A mecanum roller needs a fixed axle sleeve to turn on. The sleeve stands between two sheet-metal tabs, whose inner faces are 49 mm apart, and an M4 screw through tabs and sleeve pulls them together with about 1.5 kN. The tabs must not bend inward or pinch the roller.

The roller is 48.2 mm long over its bushes' flanges. Its two acetal bushes, 6 mm long, sit at its ends and have a bore of 6.02 mm as fitted. The load is 155 N across the roller; when the roller's end is on the ground, one bush takes nearly all of it. Everything runs in water and grit without grease. Quantity: 6,000 a year.

The sleeve is both a spacer and a running surface. I make it from brass C360, which doesn't rust under an ungreased bush and cuts quickly. Drawn tube, faced and chamfered on the lathe, already has a smooth outside.

At 49 mm it fills the space between the tabs, so the screw can be fully tightened while the roller keeps 0.8 mm of end play.

The outside is 5.8 mm, which gives 0.2 mm of play in the bushes; a closer fit would jam more easily on grit. The bore is 4.1 mm, just over the M4 screw. That leaves 13.2 mm² of brass, and 1.5 kN makes 114 MPa, which the tube bears. One bush may see all 155 N on 5.8 x 6 mm, which is 4.5 MPa. The 0.15 mm chamfers keep the edges from scraping the bushes during assembly.

CAD program (CadQuery, mm):

```python
"""Roller sleeve."""

import cadquery as cq

EDGE = 0.15  # the sleeve's outside edges; its bore has none
SLEEVE_L, SLEEVE_D, SLEEVE_BORE = 49, 5.8, 4.1  # drawn tube, h9, with 0.2 of play in the pressed bush

result = (
    cq.Workplane("XY")
    .workplane(offset=-SLEEVE_L / 2)
    .circle(SLEEVE_D / 2)
    .extrude(SLEEVE_L)
    .edges("%CIRCLE")
    .chamfer(EDGE)
    .faces(">Z")
    .workplane(origin=(0, 0, 0))
    .hole(SLEEVE_BORE)
)
```
